The base of an induction roaster needs a floor that carries its electrical gear and lets in cooling air. It lies on rails 30 mm wide, in a frame 1,400 × 700 mm outside, with 30 mm square posts in the corners and at 925 mm from the left end, front and back. Cross-bars 30 mm wide support it at 260 and 720 mm. The inverter, 7.5 kg, has M6 holes 364 mm apart lengthwise and 200 mm across, centred 490 mm from the left and 40 mm behind the centre line. Two 120 mm fans, with M4 holes 105 mm apart and 115 mm openings, stand 190 mm in front of that line at 425 and 555 mm, and draw air from below. Fingers must stay out. 200 a year.

The floor is one flat 304 sheet, 1.5 mm thick and laser cut, since nearly all its work is holes. At 1,350 × 650 mm it laps each rail by 5 mm, enough for a weld. Notches 8 mm deep in its edges clear the 30 mm posts by 3 mm.

The sheet can be thin because the inverter's feet fall close to the cross-bars: its holes are at 308 and 672 mm, 33 mm from the bars' edges. Those holes are 6.6 mm; the fans' are 4.5 mm.

Under each fan are twelve slots, 100 × 4 mm, at 7 mm pitch. They open about 4,800 mm², part of it under the fan's hub, so the airflow is to be tested. 3 mm bars remain between them. The slots are this narrow because the fan's rotor starts about 3 mm above the sheet. ISO 13857 asks for 2 mm behind a 4 mm slot, but for 20 mm behind an 8 mm one, which lets a fingertip in. Eight of those, at 11 mm pitch, would open about 6,300 mm².

The model, in FreeCAD:

```python
"""Floor. The origin is midway along and across the frame, on the sheet's underside; x runs to the right, y to the back, z up."""

import FreeCAD as App
import Part
from FreeCAD import Vector

SIDES = (-1, 1)
SHEET = 1.5
CLEAR = {3: 3.4, 4: 4.5, 5: 5.5, 6: 6.6, 8: 9, 10: 11, 14: 15.5}  # holes for screws
LENGTH, WIDTH, HEIGHT = 1400, 700, 310
TUBE = 30
HALF = WIDTH / 2
RAIL_Y = HALF - TUBE / 2
POST_X = (TUBE / 2, 925, LENGTH - TUBE / 2)
FLOOR_LAP = 5
FAN_X = (425, 555)
FAN_Y = -190
FAN_BOLTS = (105, 105)
AIR_SLOT, AIR_SLOTS, AIR_PITCH = (100, 4), 12, 7  # no wider: the fans' rotors start 3 above the sheet
FLOOR_Z = TUBE + SHEET - HEIGHT
INVERTER_BOLTS = (364, 200)
INVERTER_AT = (490, 40, FLOOR_Z)


def plate(length, width, x=0, y=0):
    return Part.makeBox(length, width, SHEET, Vector(x - length / 2, y - width / 2, 0))


def bolt_holes(spacing, diameter, x, y):
    return [
        Part.makeCylinder(diameter / 2, SHEET, Vector(x + i * spacing[0] / 2, y + j * spacing[1] / 2, 0))
        for i in SIDES
        for j in SIDES
    ]


def air_slot(length, width):
    r = width / 2
    h = length / 2 - r
    outline = Part.Wire([
        Part.LineSegment(Vector(r, -h, 0), Vector(r, h, 0)).toShape(),
        Part.Arc(Vector(r, h, 0), Vector(0, h + r, 0), Vector(-r, h, 0)).toShape(),
        Part.LineSegment(Vector(-r, h, 0), Vector(-r, -h, 0)).toShape(),
        Part.Arc(Vector(-r, -h, 0), Vector(0, -h - r, 0), Vector(r, -h, 0)).toShape(),
    ])
    return Part.Face(outline).extrude(Vector(0, 0, SHEET))


floor = plate(LENGTH - 2 * (TUBE - FLOOR_LAP), WIDTH - 2 * (TUBE - FLOOR_LAP))

posts = [plate(TUBE + 6, TUBE + 6, x - LENGTH / 2, s * RAIL_Y) for x in POST_X for s in SIDES]
inverter_holes = bolt_holes(INVERTER_BOLTS, CLEAR[6], INVERTER_AT[0] - LENGTH / 2, INVERTER_AT[1])
floor = floor.cut(posts).cut(inverter_holes)

slot = air_slot(*AIR_SLOT)
for x in FAN_X:  # the fans draw air in here
    fan_x = x - LENGTH / 2
    slots = [
        slot.translated(Vector(fan_x + (i - (AIR_SLOTS - 1) / 2) * AIR_PITCH, FAN_Y, 0))
        for i in range(AIR_SLOTS)
    ]
    bolts = bolt_holes(FAN_BOLTS, CLEAR[4], fan_x, FAN_Y)
    floor = floor.cut(slots).cut(bolts)

result = floor
Part.show(result)
```
